A person hangs in an indoor frame under a safety anchor, and this upright carries one end of the anchor's beam: 6 kN downward if he falls. Heights are from the floor. The upright stands on a base rail at 40 mm, from which one M8 bolt comes up. On its outer face it carries an arm with two M8-threaded cores at 310 and 350 mm and a brace on one M8 bolt at 430 mm; on its inner face, a 40 mm rail with a hand-grip arm behind it on one common M8 bolt at 1,370 mm, a stay on one M8 bolt at 1,575 mm, and the anchor beam, whose three M8-threaded cores lie at 2,380, 2,420 and 2,460 mm. Six are made each year.

Nine bolts at nine places call for slotted profile: I use 40 × 40 in 6063-T6, sawn to 2,440 mm. The foot's core is tapped M8 for the bolt from the base rail. The brace and the stay hold in the slots.

The rest are plain 9 mm cross holes, one at 1,370 mm, three at the top and two for the arm. Each bolt passes straight through into the threaded core of the piece behind, so those joints need no brackets.

The check is buckling in a fall. Above the rail at 1,370 mm about 1,050 mm stands free fore and aft. As a column held rigidly at that rail, with an effective length of 2.1 m, it would buckle at about 17 kN. But the one bolt there runs crosswise, so fore and aft the upright can turn about it, and only its own length down to the brace at 430 mm keeps it from tilting. Reckoned as a continuous column on those two supports, it buckles at about 10 kN against 6 kN. It holds, but the real joints give a little too, so the true margin is smaller still and belongs in the anchor's proof test.

The part in CadQuery (millimetres):

```python
"""Upright. It stands along z, with z = 0 at its middle, 1,260 mm above the floor; +x is its outer face."""

import cadquery as cq

HIP_Z = 1310
CLEAR = {3: 3.4, 4: 4.5, 5: 5.5, 6: 6.6, 8: 9, 12: 13}  # clearance holes
P = 40  # profile size
mouth, lip, deep, wide, web = 8.2, 4.5, 12.2, 20, 2.1  # slot 8: mouth, lip, depth, width, web
CORE, CORE_THREAD, VOID, VOID_WALL, RAIL_CORNER = 6.8, 30, 6, 2, 3  # the light series
BEAM_ROWS = [HIP_Z + P * k for k in (-1.5, -0.5, 0.5, 1.5)]
TOP_Z = 2420  # beam with the eye for a safety harness
OUTRIGGER_Z = 330

start, end = P, TOP_Z + 1.5 * P
length, middle = end - start, (start + end) / 2

# Slot 8 profile: a slot on each outer face, a core for M8, hollow corners.
edge, floor = P / 2, P / 2 - deep
flank = [(edge + 1, mouth / 2), (edge - lip, mouth / 2), (edge - lip, wide / 2), (wide / 2 + web, wide / 2), (floor, floor - web)]
slot = (
    cq.Workplane("XY")
    .polyline([*flank, *((u, -v) for u, v in reversed(flank))])
    .close()
    .extrude(length / 2, both=True)
)
spacing = P - VOID - 2 * VOID_WALL
hollows = (
    cq.Workplane("XY")
    .rarray(spacing, spacing, 2, 2)
    .rect(VOID, VOID)
    .pushPoints([(0, 0)])
    .circle(CORE / 2)
    .extrude(length / 2, both=True)
)

piece = cq.Workplane("XY").box(P, P, length).edges("|Z").fillet(RAIL_CORNER)
for angle in (0, 90, 180, 270):
    piece = piece.cut(slot.rotate((0, 0, 0), (0, 0, 1), angle))
piece = piece.cut(hollows)

# Tapped core at the foot
thread = cq.Workplane("XY", origin=(0, 0, -length / 2)).circle(8 / 2).extrude(CORE_THREAD)

# Cross holes
stations = [
    BEAM_ROWS[3],
    *(TOP_Z + k * P for k in (-1, 0, 1)),
    *(OUTRIGGER_Z + k * P / 2 for k in (-1, 1)),
]
bores = (
    cq.Workplane("YZ")
    .pushPoints([(0, z - middle) for z in stations])
    .circle(CLEAR[8] / 2)
    .extrude(P / 2, both=True)
)

result = piece.cut(thread).cut(bores)
```
